The rear of a servo motor needs a cover, 12,000 a year, over its encoder and the spare length of the encoder's cores. From the shaft axis at the joint face, z rearward, the round encoder is 36.5 mm across and reaches z 12, its plug z 18.7 and the looped cores z 26.4, rising to 22.3 mm above the axis. The cover closes on a rubber gasket with four M2.5 × 12 button screws at (±24, ±14.5) mm, which pass a 2 mm spacer into threads 6.5 deep, and it holds two 3 mm locating pins at (±14.6, 21.3). The motor's body is 55 mm wide with corners notched from 18; nothing may stand out past it, or beyond z 35. Coolant splashes it, and the joint must hold IP65.

A closed shell with a flat rim is a natural die casting. In A380 it draws straight, with 1.9° of draft inside and 1.3° outside, and one set-up finishes the gasket face and holes.

The main body is 36 mm wide, as the notches ask, with 2.2 mm walls. That leaves 15.8 mm each side, too little for the encoder's 18.25 mm radius, so the sides bulge out to the body's full width there. A channel on top takes the rising cores. At 30 mm long the cover leaves 1.4 mm behind their loop.

The screws sit in ears of a 4.5 mm flange: 12 − 4.5 − 2 leaves 5.5 mm in the threads. The upper corners beside the channel stay solid, and the pins are pressed into blind holes there, so they open no leak path.

The part in build123d (millimetres):

```python
"""End cover."""

import math
from build123d import *

SIDE = 55
HALF = SIDE / 2
NOTCH = 18  # the corner notches, which let a key reach the mounting screws, begin here
NOTCH_R = 3
EDGE_R, BLEND = 1.2, 0.8  # cast edges along the shaft, and across it
CORE_DRAFT = 2.2
STOCK = 0.4  # left on cast faces that are machined
CLEAR = {2.5: 2.9, 3: 3.4}
DOWEL_FIT = 0.02
WINDOW = (14.6, 22.2)
WINDOWS = [WINDOW, (-WINDOW[0], WINDOW[1])]
COVER_SCREW = (24, 14.5)
COVER_SCREWS = [(i * COVER_SCREW[0], j * COVER_SCREW[1]) for j in (1, -1) for i in (1, -1)]
WALL = 2.2
INNER_R = 21.3
CHANNEL = 9.3
COVER_L, COVER_FLANGE, COVER_TOP, COVER_DRAFT = 30, 4.5, 26.6, 1.3
BULGE_ROOT, BULGE_TIP = 12.6, 10
PINS = [(x, y - 0.9) for x, y in WINDOWS]
PIN_D = 3
PIN_IN = 5


def mirrored(half):
    """The corners of a symmetric outline, from those of its right half."""
    return half + [(-x, y, r) for x, y, r in reversed(half)]


def rounded(corners, plane=Plane.XY):
    """A sketch through corners (x, y, radius)."""
    with BuildSketch() as sketch:
        Polygon(*[c[:2] for c in corners], align=None)
        for x, y, r in corners:
            if r:
                fillet(sketch.vertices().sort_by_distance((x, y, 0))[0], r)
    face = sketch.face()
    return plane * (face if face.normal_at().Z > 0 else -face)


def encoder_room(wing, wing_tip, bottom):
    """The room round the encoder: a channel on top for its cores, wings for its round sides."""
    out, low = HALF - WALL, NOTCH - WALL
    shoulder = math.sqrt(INNER_R ** 2 - CHANNEL ** 2)
    return mirrored([(low, -bottom, 2.5), (low, -wing, 3), (out, -wing_tip, 2.5), (out, wing_tip, 2.5), (NOTCH, wing, 2),
                     (CHANNEL, shoulder, 2), (CHANNEL, COVER_TOP - WALL, 2.5)])


COVER_ROOM = encoder_room(BULGE_ROOT - WALL + 0.4, BULGE_TIP - WALL + 0.6, HALF - WALL)


def cover_core():
    with BuildPart() as core:
        extrude(rounded(COVER_ROOM, Plane.XY.offset(-STOCK)), COVER_L - WALL + STOCK, taper=CORE_DRAFT - 0.3)
        fillet(core.faces().sort_by(Axis.Z)[-1].edges(), 0.8)
    return core.part


def cover_casting():
    parting = Plane.XY.offset(-STOCK)
    bulge = [(NOTCH, -BULGE_ROOT, 1.5), (HALF, -BULGE_TIP, 2), (HALF, BULGE_TIP, 2), (NOTCH, BULGE_ROOT, 1.5)]
    ears = [(NOTCH, 2 - HALF, 2), (NOTCH, -NOTCH, NOTCH_R), (HALF, -NOTCH, EDGE_R)]
    with BuildPart() as flange:
        extrude(rounded(mirrored(ears + [(x, -y, r) for x, y, r in reversed(ears)]), parting), COVER_FLANGE + STOCK, taper=COVER_DRAFT)
        fillet(flange.faces().sort_by(Axis.Z)[-1].edges(), BLEND)
    with BuildPart() as casting:
        extrude(rounded(mirrored([(NOTCH, -HALF, 2), *bulge, (NOTCH, COVER_TOP, 2)]), parting), COVER_L + STOCK, taper=COVER_DRAFT)
        fillet(casting.faces().sort_by(Axis.Z)[-1].edges(), EDGE_R)
        add(flange.part)
        add(cover_core(), mode=Mode.SUBTRACT)
    return casting.part


with BuildPart() as cover:
    add(cover_casting())
    split(bisect_by=Plane.XY, keep=Keep.TOP)
    with Locations(*COVER_SCREWS):
        Hole(CLEAR[2.5] / 2, COVER_FLANGE + 1)
    with Locations(*PINS):
        Hole((PIN_D - DOWEL_FIT) / 2, PIN_IN + 1)

result = cover.part
```
